Coolant creeps up the bare shaft of our vertical pump, and something turning with the shaft has to throw it off before it reaches the motor's lower bearing. The shaft is 16 mm in diameter and runs at 3,450 rpm. It enters the pump's head through an 18 mm hole whose lower edge is 6 mm below the top face of the tank's lid. The highest liquid stands 40 mm below that face. Two fixed legs pass the shaft, each 23 mm from its axis at the nearest point. The part has to go on over the shaft's lower end during assembly and stay put without tools. The coolant is water-based, with grit and some oil. Make 3,000 a year.

A flat ring does this job: creeping liquid meets its underside, runs outward and leaves at the rim. At 34 mm diameter the rim pulls at 361² × 0.017 = 2,200 m/s², over 200 times gravity. The ring also covers the 18 mm hole by 8 mm all round, against splashes from below, and keeps 6 mm from the legs.

Nitrile rubber withstands oily coolant and stretches. The 14.5 mm bore opens by about 10% on the 16 mm shaft, so the ring grips without a groove, clip or screw and can be slid to its height by hand.

It has one thickness, 3 mm, and plain edges, so it is die-cut from sheet and needs no mould at 3,000 a year.

CAD program (build123d, mm):

```python
"""Slinger. z = 0 is its underside, which sits 11 mm below the top face of the tank's lid."""

from build123d import *

SLINGER = (34, 14.5, 3)


def turned(*corners):
    """A solid of revolution about z from corners (radius, z) or (radius, z, fillet)."""
    with BuildPart() as part:
        with BuildSketch(Plane.XZ) as section:
            Polygon(*[corner[:2] for corner in corners], align=None)
            for r, z, *radius in corners:
                if radius:
                    fillet(section.vertices().sort_by_distance((r, z, 0))[0], radius[0])
        revolve(axis=Axis.Z)
    return part.part


def stepped(*steps, z=0, bore=0):
    """Cylinders (diameter, length), one on the other from z upward."""
    corners = [(bore / 2, z)]
    for d, length in steps:
        corners += [(d / 2, z), (d / 2, z + length)]
        z += length
    return turned(*corners, (bore / 2, z))


result = stepped((SLINGER[0], SLINGER[2]), bore=SLINGER[1])
```
